**Background:** a plough's frame hangs on a sledge that slides sideways between two of these rails, one above and one below the turnover axis.

**Requirements**
- The sledge is 880 mm long and travels 320 mm. Its edge lies 135 mm from the axis and bears on the rail's rear face.
- The rail is fixed to the back of a hub plate whose edge is 130 mm from the axis.
- Two gibs, each 578 mm long, lie behind the rail, flush with its ends. Each has M16 threads at 25, 73, 121 and 169 mm from both of its ends, 153 mm from the axis.
- On a road bump the sledge presses with 320 kN over its length.
- The sliding face must be flat once the carrier is complete.
- Mud and rain; 1,000 a year.

The sledge's length and travel add up to 1,200 mm, so that is the rail's length. Round-edged S355 flat of 110 x 40 is sawn and drilled. It spans from 90 to 200 mm off the axis. That laps the hub plate by 40 mm for welding, gives the sledge a track, and leaves steel round the bolts.

Welding pulls the rail out of line, so 1.5 mm is skimmed off the rear face afterwards, which leaves 38.5 mm. The flat track under the sledge is about 41 mm wide: 320 kN over 880 x 41 mm is 9 MPa, low enough for plain steel that slides only when the plough is set.

Sixteen holes of 17.5 mm take the gib bolts, 8 mm outside the rail's middle line. Continuing their 48 mm pitch along the whole of each gib would add eight more, but the gibs have no threads there: those holes would hold nothing and gather mud, so the rail is left solid between the groups of four. The pattern is the same from either end, so one rail serves above and below.

The part in CadQuery (millimetres):

```python
"""Rail. About the middle of the unskimmed bar: y points away from the turnover axis, z forward to the hub plate."""

import cadquery as cq

RAIL, RAIL_Z, RAIL_ENDS = (40, 110, 8), 145, (-695, 505)
SKIM = 1.5
RAIL_LENGTH = RAIL_ENDS[1] - RAIL_ENDS[0]
GIB = (45, 60, 578)
GIB_BOLT_Z = 153
GIB_PITCH = 48
GIBS_AT = (RAIL_ENDS[0] + GIB[2] / 2, RAIL_ENDS[1] - GIB[2] / 2)
GIB_HOLES = [(k - 5.5) * GIB_PITCH for k in range(12)]
GIB_BOLTS = [middle + side * GIB_HOLES[k] for middle, side in zip(GIBS_AT, (1, -1)) for k in range(4)]
INNER_GIB_BOLTS = [middle - side * GIB_HOLES[k] for middle, side in zip(GIBS_AT, (1, -1)) for k in range(4)]

result = (
    cq.Workplane("XY")
    .box(RAIL_LENGTH, RAIL[1], RAIL[0])
    .edges("|X")
    .fillet(RAIL[2])
    .copyWorkplane(cq.Workplane("XY", origin=(0, 0, SKIM - RAIL[0] / 2)))
    .split(keepTop=True)
    .copyWorkplane(cq.Workplane("XY", origin=(0, 0, RAIL[0] / 2)))
    .pushPoints([(x - sum(RAIL_ENDS) / 2, GIB_BOLT_Z - RAIL_Z) for x in GIB_BOLTS + INNER_GIB_BOLTS])
    .hole(17.5)
)
```
